Four colour sensors under a classroom robot read lines on the floor. Their circuit board needs a housing that protects it from below and holds it in place.

Origin: midway between the two fixing points, x across the robot, y to the rear.

1. The board is 73.4 × 24.4 × 1.6 mm, centred at y = −2.5. It has 4.3 mm holes at x = ±8, y = 0.
2. Two spacers with M4 threads press on the board's top at those holes, 15.65 mm above the floor. M4 button-head screws, their heads 2.2 mm high, come up from below and enter them by about 4 mm; the threads are 5.5 mm deep.
3. Each sensor, with its lamp, looks down at x = ±9 and ±28, y = −10.
4. The top stays open for a plug.
5. Keep the housing at least 8 mm above the floor, and keep stray light off the sensors.
6. It meets dust and knocks from mat edges.
7. Yearly need: 20,000.

This is a shallow open box, so I mould it in black ABS, parted at its rim, with 1 degree of draft on the walls. Black plastic reflects little of the lamps' light inside.

It is 77 × 28 mm outside with 1.6 mm walls, which leaves 0.2 mm round the board. At 5.2 mm high its underside is 10.45 mm above the floor. The screws' heads hang 2.2 mm lower, at 8.25 mm, and they set the height: under a tray of 6 mm they would ride at 7.45 mm and miss the 8 mm by 0.55. 2 mm is left under the board for the sensors.

Two 8.2 mm bosses rise to 3.6 mm. The board lies on them with its top flush with the rim, and the screws clamp boss, board and spacer in one stack, so the board needs no fixing of its own. A 10 mm screw passes 5.2 mm of stack and enters the thread by 4.8, somewhat more than the 4 asked, but still 0.7 short of the thread's end. Two slimmer posts near the ends, at x = ±33, stop the long board from tipping.

Each sensor has its own 10 × 6 mm window with rounded corners. The floor between the windows stays closed and shields the rest of the board from knocks.

The model, in CadQuery:

```python
"""Sensor tray."""

from math import radians, tan
import cadquery as cq

SIDES = (1, -1)
GRID = 8
PAIR = (-GRID, GRID)
WALL = 1.6
INSIDE_R = 0.5
BOSS_D = 8.2
BOARD_T = 1.6
TRAY_W, TRAY_D, TRAY_H, TRAY_Y = 77, 28, 5.2, -2.5  # so low that the screws' heads stay 8 above the floor
EYES_X, EYES_Y = (-28, -9, 9, 28), -10


def boss(x, y, d, z0, z1, draft=1):
    """A round boss or core pin of diameter d at z0, which narrows toward z1."""
    h = abs(z1 - z0)
    return cq.Solid.makeCone(
        d / 2, d / 2 - h * tan(radians(draft)), h, cq.Vector(x, y, z0), cq.Vector(0, 0, z1 - z0)
    )


def tray_body(inset):
    outline = (
        cq.Sketch()
        .rect(TRAY_W - 2 * inset, TRAY_D - 2 * inset)
        .vertices()
        .fillet(2.5 - inset)
    )
    return (
        cq.Workplane("XY", origin=(0, TRAY_Y, TRAY_H))
        .placeSketch(outline)
        .extrude(inset - TRAY_H, taper=1)
        .faces("<Z")
        .edges()
        .fillet(INSIDE_R)
    )


def make_sensor_tray():
    tray = tray_body(0).cut(tray_body(WALL))
    for x in PAIR:
        tray = tray.union(cq.Workplane(obj=boss(x, 0, BOSS_D, WALL - 0.3, TRAY_H - BOARD_T)))
    for s in SIDES:
        tray = tray.union(cq.Workplane(obj=boss(s * 33, 6, 3.4, WALL - 0.3, TRAY_H - BOARD_T)))
    holes = cq.Workplane("XY").pushPoints([(x, 0) for x in PAIR]).circle(4.3 / 2).extrude(TRAY_H)
    # a window for each colour sensor and its lamp
    windows = (
        cq.Workplane("XY")
        .pushPoints([(x, EYES_Y) for x in EYES_X])
        .rect(10, 6)
        .extrude(WALL)
        .edges("|Z")
        .fillet(1.5)
    )
    return tray.cut(holes).cut(windows)


result = make_sensor_tray()
```
